Two equal half rings clamp the foot of a jacketed glass vessel down onto its base; design the half. Radii are from the vessel's axis and angles from the split line. The glass flange reaches radius 103 mm and the wall above it 96 mm. A rubber cushion lies on the flange, and its collar, of outside radius 97.9 mm, must be held central. M6 studs stand at radius 111.5 mm at 30, 90 and 150 degrees, and the base below ends at radius 120 mm. At each end a joining plate is held by one M3 screw, at radius 111.5 mm and 6.5 mm from the split line, which reaches 5 mm into the ring. Finger-tight nuts pull up to 830 N per stud. The ring is steamed at 121 °C; 600 halves a year.

Steam and wet hands call for stainless steel, and a flat half ring suits laser cutting from stock plate: 316L, 6.35 mm thick, tumbled and passivated.

The bore radius is 98 mm, 0.1 mm over the cushion's collar, so the studs centre the glass through the ring. The outside follows the base at 120 mm. Stud holes are 6.6 mm, wider than the plate is thick, so the laser can cut them.

The ends are the weak place, as each overhangs its last stud by 58 mm. Half a stud's load, 415 N, acts about 29 mm out. Across the hole, (22 − 6.6) × 6.35² / 6 = 104 mm³ carries it at about 116 MPa, under the 170 MPa yield even without the joining plate.

The M3 holes are drilled and tapped through after cutting. Each half stops 0.25 mm short of the split line, so the ends do not butt.

CAD program (CadQuery, mm):

```python
"""Rear lower ring."""

from math import cos, radians, sin

import cadquery as cq

M3 = (3, 0.5)
BASE_R = 120
STUDS = (0, 60, 120, 180, 240, 300)
SPLIT = 30
JACKET_R = 94
RING_T = 6.35
LINK_PITCH = 13
RIM = 8.5
FOOT_GAP = 4


def polar(r, angle):
    return (r * cos(radians(angle)), r * sin(radians(angle)))


stud_r = BASE_R - RIM

studs = [polar(stud_r, a - SPLIT) for a in STUDS if 0 < a - SPLIT < 180]
link_holes = [(s * stud_r, LINK_PITCH / 2) for s in (-1, 1)]

half = (
    cq.Workplane("XY", origin=(0, 0.25, 0))
    .box(2 * BASE_R + 2, BASE_R + 1, RING_T, centered=(True, False, False))
)

result = (
    cq.Workplane("XY")
    .circle(BASE_R)
    .circle(JACKET_R + FOOT_GAP)
    .extrude(RING_T)
    .intersect(half)
    .faces(">Z")
    .workplane(origin=(0, 0, 0))
    .pushPoints(studs)
    .hole(6.6)
    .faces(">Z")
    .workplane(origin=(0, 0, 0))
    .pushPoints(link_holes)
    .hole(M3[0])
)
```
